The leading wiper of a robot's curved squeegee must let water into the suction channel behind it and still keep a vacuum there. It lies against a wall curved to a radius of 848 mm over ±24.2°, whose lower edge is 15 mm above the floor, and it is clamped from the front by a strip and eight M4 screws, 25 mm above the floor, at ±3.15°, ±9.45°, ±15.75° and ±22.05°. Water is laid over the middle 400 mm. The blower draws about 15 l/s. The beam sinks 2.5 mm in work until small wheels carry it. Expect detergent and grit; 200 a year, plus spares.

Natural rubber sheet, 3 mm thick, bends to this large radius by hand, so the blade is cut flat and needs no mould. It is 36 mm high: 15 mm free below the wall to fold rearward, and 11 mm above the screws for the clamp to hold.

Water gets in through 20 notches in the lower edge, each 3 mm wide and 7.5 mm high. They stay within ±15.2°, which is 443 mm across and covers the wetted width; the plain ends only gather water inward.

Before the blade folds, the notches open about 430 mm², so 15 l/s enters at 35 m/s. Folding narrows them, and the vacuum has to be measured on a wet floor.

The notches are 7.5 mm high so that 2.5 mm of sinking can't close them. Eight 4.5 mm holes take the clamping screws.

CAD program (CadQuery, mm):

```python
"""Front blade."""

import math
import cadquery as cq


def sin(degrees):
    return math.sin(math.radians(degrees))


def cos(degrees):
    return math.cos(math.radians(degrees))


THIN = 1.52
SHEET = 3.04
CLEAR = {3: 3.4, 4: 4.5, 5: 5.5, 6: 6.6, 8: 9}
ARC_HALF = 24.2
FRONT_BLADE_R = 845
REAR_BLADE_R = 883
BLADE_T = 3
BLADE_H = 36
BEAM_R = (FRONT_BLADE_R - SHEET, REAR_BLADE_R + BLADE_T + THIN)
CLAMP_Z, CLAMP_AT, NOTCH_AT = 25, [6.3 * (k + 0.5) for k in range(-4, 4)], [1.6 * (k + 0.5) for k in range(-10, 10)]
NOTCH = (3, 7.5)  # width and height; unfolded, with the channel's ends sealed, 15 l/s through them give about 2 kPa (discharge coefficient 0.6)


def radial(turn, z=CLAMP_Z):
    plane = cq.Plane(origin=(0, 0, z), xDir=(cos(turn), -sin(turn), 0), normal=(sin(turn), cos(turn), 0))
    return cq.Workplane(plane).workplane(offset=BEAM_R[0])


def arc_strip(radius, t, z0, z1, half):
    """A curved strip, half degrees to each side."""
    outer = radius + t
    return (
        cq.Workplane("XY", origin=(0, 0, z0))
        .moveTo(-radius * sin(half), radius * cos(half))
        .threePointArc((0, radius), (radius * sin(half), radius * cos(half)))
        .lineTo(outer * sin(half), outer * cos(half))
        .threePointArc((0, outer), (-outer * sin(half), outer * cos(half)))
        .close()
        .extrude(z1 - z0)
    )


blade = arc_strip(FRONT_BLADE_R, BLADE_T, 0, BLADE_H, ARC_HALF)
for turn in CLAMP_AT:
    blade = blade.cut(radial(turn).circle(CLEAR[4] / 2).extrude(BEAM_R[1] - BEAM_R[0]))
for turn in NOTCH_AT:  # they let the water into the channel
    blade = blade.cut(radial(turn, 0).slot2D(2 * NOTCH[1], NOTCH[0], 90).extrude(BEAM_R[1] - BEAM_R[0]))

result = blade
```
